This panel closes the underside of a robot car's body and ties its two side walls together. The car is used indoors, and 2,000 are built a year.

Requirements, from the panel's centre with x along the car:

- Bolts up against flat wall flanges, with M3 threads at x = ±61.5, y = ±58 mm.
- The flange faces are 9.5 mm above the ground. Panel and fasteners together must stay at least 6 mm above it.
- Fits between end panels that begin at x = ±74.75 mm, on a body 132 mm wide.
- Holds the walls against a spreading force of about 30 N, and centres them, since nothing else locates them when it is fitted.
- Offers M3 clearance at x = ±9, y = ±20 mm and at x = ±55, y = ±27.5 mm for owners' parts.
- Leaves a plain 13 mm square at the middle of its upper face for a stick-on cable mount.

The space below decides the fastening. Only 3.5 mm lies between the flanges and the clearance limit, and a 1.5 mm sheet under a 3 mm cap head would need 4.5 mm. The four fixing holes are therefore countersunk from below: 3.6 mm holes opened to 5.6 mm at 90 degrees. An M3 countersunk head then stands only 0.35 mm proud, and its cone centres the panel on the wall threads.

The countersink is 1.0 mm deep, two thirds of the 1.5 mm sheet, so a cylindrical edge remains above it. The spreading force is trivial for this section.

The rest is a laser-cut 148.5 x 132 mm blank in 5052-H32, with 1 mm corner radii and eight 3.4 mm holes where the owners' parts go. It is deburred and powder-coated. No hole comes near the middle, so the cable mount has a flat seat.

CAD program (CadQuery, mm):

```python
"""Floor."""

import cadquery as cq

BOX_W = 132
SHEET = 1.5
DECK_L, CORNER_R = 148.5, 1
M3_CLEAR = 3.4
DECK_SCREW_X = 61.5
SCREW_Y = 58
SUNK_HOLE_D, SINK_D = 3.6, 5.6  # the countersunk screws' 90 degree seats, two thirds of the sheet deep, centre the floor on the walls
FLOOR_GRIDS = [(18, 40), (110, 55)]  # two sets of four mounting holes

floor = (
    cq.Workplane("XY")
    .rect(DECK_L, BOX_W)
    .extrude(SHEET)
    .edges("|Z")
    .fillet(CORNER_R)
    .faces("<Z")
    .workplane(origin=(0, 0, 0))
    .rarray(2 * DECK_SCREW_X, 2 * SCREW_Y, 2, 2)
    .cskHole(SUNK_HOLE_D, SINK_D, 90)
)
for along, across in FLOOR_GRIDS:
    floor = (
        floor.faces(">Z")
        .workplane(origin=(0, 0, 0))
        .rarray(along, across, 2, 2)
        .hole(M3_CLEAR)
    )

result = floor
```
